We need a base for the drone's electronics stack. Datum: the stack's centre, y forward.

Two foam frames cross the fuselage. The rear one offers a ledge from y −58 to −50, the front one from y +36 to +42. The frames' side walls are 116 mm apart. Between the frames the belly is hollow.

Four M3 standoffs stand at x ±35, y ±32, with nuts below. A landing radar, 36 × 30 mm, hangs centrally under the floor and looks out through the belly. Its lead comes up at y +9. Other leads may need to pass as well.

The stack weighs about 0.25 kg. A hard landing at 13 g makes that 32 N. Air temperature runs from −10 to 50 °C. Yearly need: 600.

The floor bridges 86 mm between two frames, so it has to be stiff and easy to bond at its ends. Laser-cut birch plywood, 2 mm thick, does both without a tool.

It measures 116 × 96 mm. It fits between the side walls and rests 6 mm on the rear frame and 4 mm on the front one.

Of the 32 N, the rear standoffs bring half, 18 mm from the frame's edge. That gives about 240 N mm. Beside the rear window some 58 mm of wood remains, so the stress is 240 / (58 × 2² / 6) = 6 MPa.

The standoff holes are Ø3.2. A 14 × 6 mm slot lets the radar's lead through. Two long slots and two side windows, 26 × 44 mm, save weight and pass leads. The middle stays whole apart from the lead slot, because the radar is stuck there.

The part in build123d (millimetres):

```python
"""Avionics floor. Here y counts from the wing's leading edge, so that the stack's centre lies at y = STACK_Y; the underside lies on z = 0."""

import math
from build123d import *

AVIONICS_BAY = (58, -290, -188, 137, 223)
THIN = 2
STACK_Y = -232
STACK_HOLES = (70, 64)
RADAR = (36, 30, 12)
Z = Vector(0, 0, 1)


def profile(corners, grow=0):
    """A face from corners (x, y, radius) in anticlockwise order, its edges moved outward by grow."""
    points, arcs = [Vector(*c[:2]) for c in corners], []
    for k, (point, corner) in enumerate(zip(points, corners)):
        come, go = (point - points[k - 1]).normalized(), (points[(k + 1) % len(points)] - point).normalized()
        turn = math.atan2(come.cross(go).Z, come.dot(go))
        out = (come + go).normalized().cross(Z)
        point += out * (grow / math.cos(turn / 2))
        radius = max(corner[2] + grow * math.copysign(1, turn), 0) if len(corner) > 2 and corner[2] else 0
        leg, rise = radius * abs(math.tan(turn / 2)), math.copysign(radius / math.cos(turn / 2) - radius, turn)
        arcs.append((point - come * leg, point - out * rise, point + go * leg))
    edges = []
    for before, (start, middle, end) in zip(arcs[-1:] + arcs, arcs):
        if (start - before[2]).length > 1e-6:
            edges.append(Edge.make_line(before[2], start))
        if (end - start).length > 1e-6:
            edges.append(Edge.make_three_point_arc(start, middle, end))
    return Face(Wire(edges))


def oblong(x0, x1, y0, y1, radius=0):
    return [(x0, y0, radius), (x1, y0, radius), (x1, y1, radius), (x0, y1, radius)]


STACK = [(i * STACK_HOLES[0] / 2, STACK_Y + j * STACK_HOLES[1] / 2) for i in (1, -1) for j in (1, -1)]

half, start, end, _, _ = AVIONICS_BAY
with BuildPart() as floor:
    with BuildSketch():
        add(profile(oblong(-half, half, start + 2, end - 4, 3)))
        with Locations(*STACK):
            Circle(1.6, mode=Mode.SUBTRACT)
        with Locations((0, STACK_Y + RADAR[1] / 2 - 6)):
            SlotOverall(14, 6, mode=Mode.SUBTRACT)  # the radar's lead
        with Locations((0, start + 22)):
            SlotOverall(52, 16, mode=Mode.SUBTRACT)
        with Locations((0, end - 17)):
            SlotOverall(52, 14, mode=Mode.SUBTRACT)
        with Locations((0, STACK_Y)):
            with GridLocations(72, 0, 2, 1):
                RectangleRounded(26, 44, 6, mode=Mode.SUBTRACT)
    extrude(amount=THIN)

result = floor.part
```
